We need the lid for a server SSD, 100,000 a year. It closes the top and both ends of a body that has only a floor and two side walls, and it draws heat from the chips below it.

Measure from mid-width (x), the tip of the connector's tongue (y) and the drive's underside (z), in mm. The side walls stand 66.85 apart and end at z 14.8; nothing may rise above them. Four posts at z 12.3 take M3 countersunk screws, heads 5.5, at x ±30.86, y 14 and 90.6. From z 13.3 up, the side walls are hollowed out round these screws, 6 across, to clear the heads. The floor's top is at z 6 and runs back to y 99.6; at the front the floor starts at y 2.3. The circuit board spans y 2.7 to 96.9.

The connector passes through the front at x −27.2 to 17.6, up to z 5.1. Flash chips top out at z 10.8 over y 60–78, and the controller at z 11.6 over y 20.5–41.5. Filler bridges the gaps, which must exceed 0.6 but stay thin.

Both end walls and the top can share one profile if it runs across the drive, so this is an aluminium 6063-T6 extrusion, cut to 66.45 wide for 0.2 of play at each side wall, then milled, blasted and anodised.

The plate lies on the posts at z 12.3, which leaves 0.7 over the controller. Over the flash that would leave 1.5, so a pedestal 0.7 deep brings the gap down to 0.8. It runs the full width, as the extrusion requires.

The plate is 2 thick: the countersinks, 6.6 across, take 1.7 of it. They break out through the long edges, because the screws sit so close to them. The top, at z 14.3, stays 0.5 below the side walls.

The end walls are 1.5 thick. The rear one stops 0.3 above the floor; the front one reaches down to z 0.7, with a notch 46 wide and up to z 5.5 that clears the connector by 0.6 at the sides and 0.4 above.

CAD program (FreeCAD, mm):

```python
"""Cover."""

import FreeCAD as App
import Part
from FreeCAD import Vector
from math import radians, tan

WIDTH = 69.85
MOUNT_Y = (14, 90.6)
MOUNT_X = 61.72 / 2
WALL = 1.5
EDGE = 0.7
BEVEL_ANGLE = 30
FLOOR = 6
SEAT_Z = 8
INSIDE = WIDTH / 2 - WALL
COVER_FRONT, COVER_REAR, COVER_TOP, SKIRT_Z = 0.5, 99.1, 14.3, 0.7
COVER_BEVEL, COVER_GAP = 3.2, 0.2
PLATE, COVER_ROOT, REAR_SKIRT_Z = 2, 0.5, FLOOR + 0.3
NOTCH, NOTCH_Z = 46, 5.5
NOTCH_Y = 10.1  # how far back the notch's cut runs: well past the front wall, which ends at y 2
SCREW_HOLE, COUNTERSINK = 3.2, 6.6
COVER_HALF, POST_Z = INSIDE - COVER_GAP, COVER_TOP - PLATE
PLUG_X = 30.13 - WIDTH / 2
BOARD = 1.6
FLASH, FLASH_Y, FLASH_PITCH = (14, 18, 1.2), 69, 16.2
BOARD_TOP = SEAT_Z + BOARD
FLASH_FILLER = (3 * FLASH_PITCH + FLASH[0], FLASH[1], SEAT_Z - FLASH[2] - FLOOR)
PEDESTAL_Z = BOARD_TOP + FLASH[2] + FLASH_FILLER[2]  # the cover comes as near to the upper flash as the floor to the lower
MOUNTS = [(side * MOUNT_X, y) for side in (-1, 1) for y in MOUNT_Y]
LEAN = tan(radians(BEVEL_ANGLE))


def cover_section():
    """The cover's extrusion, as (y, z): plate, end walls and a pedestal over the flash."""
    front, rear = COVER_FRONT + WALL, COVER_REAR - WALL
    before, behind = FLASH_Y - FLASH[1] / 2, FLASH_Y + FLASH[1] / 2
    return [(COVER_FRONT, SKIRT_Z), (front, SKIRT_Z), (front, POST_Z - COVER_BEVEL / 2), (front + COVER_BEVEL / 2 * LEAN, POST_Z),
            (before, POST_Z), (before, PEDESTAL_Z), (behind, PEDESTAL_Z), (behind, POST_Z),
            (rear, POST_Z), (rear, REAR_SKIRT_Z), (COVER_REAR, REAR_SKIRT_Z), (COVER_REAR, COVER_TOP),
            (COVER_FRONT + COVER_BEVEL * LEAN, COVER_TOP), (COVER_FRONT, COVER_TOP - COVER_BEVEL)]


# chamfers on the two front corners
plan = Part.makeBox(2 * COVER_HALF, COVER_REAR - COVER_FRONT, COVER_TOP, Vector(-COVER_HALF, COVER_FRONT, 0))
corners = [e for e in plan.Edges if e.BoundBox.ZLength > 1 and abs(e.CenterOfMass.y - COVER_FRONT) < 0.01]
plan = plan.makeChamfer(EDGE, corners)

notch = Part.makeBox(NOTCH, NOTCH_Y, NOTCH_Z, Vector(PLUG_X - NOTCH / 2, 0, 0))

points = [Vector(-COVER_HALF, y, z) for y, z in cover_section()]
cover = Part.Face(Part.makePolygon(points + points[:1])).extrude(Vector(2 * COVER_HALF, 0, 0))

roots = [e for e in cover.Edges if e.BoundBox.XLength > 1 and abs(e.CenterOfMass.z - POST_Z) < 0.01]
cover = cover.makeFillet(COVER_ROOT, roots)

rear_top = [e for e in cover.Edges if e.BoundBox.XLength > 1
            and abs(e.CenterOfMass.y - COVER_REAR) < 0.01 and abs(e.CenterOfMass.z - COVER_TOP) < 0.01]
cover = cover.makeFillet(COVER_ROOT, rear_top)

cuts = [notch]
for x, y in MOUNTS:
    cuts.append(Part.makeCylinder(SCREW_HOLE / 2, PLATE, Vector(x, y, POST_Z)))
    # a 90 degree countersink is as deep as its radius
    cuts.append(Part.makeCone(0, COUNTERSINK / 2, COUNTERSINK / 2, Vector(x, y, COVER_TOP - COUNTERSINK / 2)))

cover = cover.common(plan).cut(cuts).removeSplitter()

result = cover
Part.show(result)
```
